Two screws draw a motor down to tighten its belt; this part gives them something to pull against. It goes on the flat underside of a belt case 17 mm thick. From the case's front face and centreline, the case has M5 threads 37 mm either side, 8.5 back. The motor's carrier slides up and down behind the case. It has M4 threads in its lower edge, 28 either side and 22 back, about 5 mm above the case's underside. Each screw is an M4 x 20 hexagon screw, pulls about 160 N, and is turned from below. When the motor is taken off rearwards, the screws must come away with it, still set. A base plate lies 15 mm under the case, and a spanner has to get in between. 200 a year are needed.

Room for the spanner says flat and thin. A 4.76 mm plate and a 2.8 mm screw head leave 7.4 mm above the base. The screws push up 5 mm behind the case's edge, so the bending is 2 x 160 x 5 = 1,600 N mm. Across 92 mm of width that is about 5 MPa, which mild steel hardly notices.

The bar is 92 x 38 mm, laser cut, deburred and powder coated. Two 5.5 mm holes take the M5 screws. The M4 screws sit in slots 4.5 mm wide that run out through the rear edge. That is the point of the shape: the motor slides off backwards with its screws in place, and they drop back into the same slots. No bend or thread is needed.

The model, in OpenSCAD:

```openscad
// Tension bar.

$fn = 96;

// clearance holes for M4 and M5
CLEAR_4 = 4.5;
CLEAR_5 = 5.5;
CASE_T = 17;
PLATE_T = 10;
BAR_W = 92;
BAR_L = 38;
BAR_T = 4.76;
BAR_R = 2;
BAR_SCREWS = [for (x = [-37, 37]) [x, CASE_T / 2]];
TENSION_SCREWS = [for (x = [-28, 28]) [x, CASE_T + PLATE_T / 2]];

module bar() {
    linear_extrude(BAR_T)
        difference() {
            translate([-BAR_W / 2 + BAR_R, BAR_R])
                offset(r = BAR_R)
                    square([BAR_W - 2 * BAR_R, BAR_L - 2 * BAR_R]);
            for (p = BAR_SCREWS)
                translate(p) circle(d = CLEAR_5);
            for (p = TENSION_SCREWS)  // open slots: the screws come and go with the motor
                hull() {
                    translate(p) circle(d = CLEAR_4);
                    translate([p[0], BAR_L + CLEAR_4]) circle(d = CLEAR_4);
                }
        }
}

bar();
```
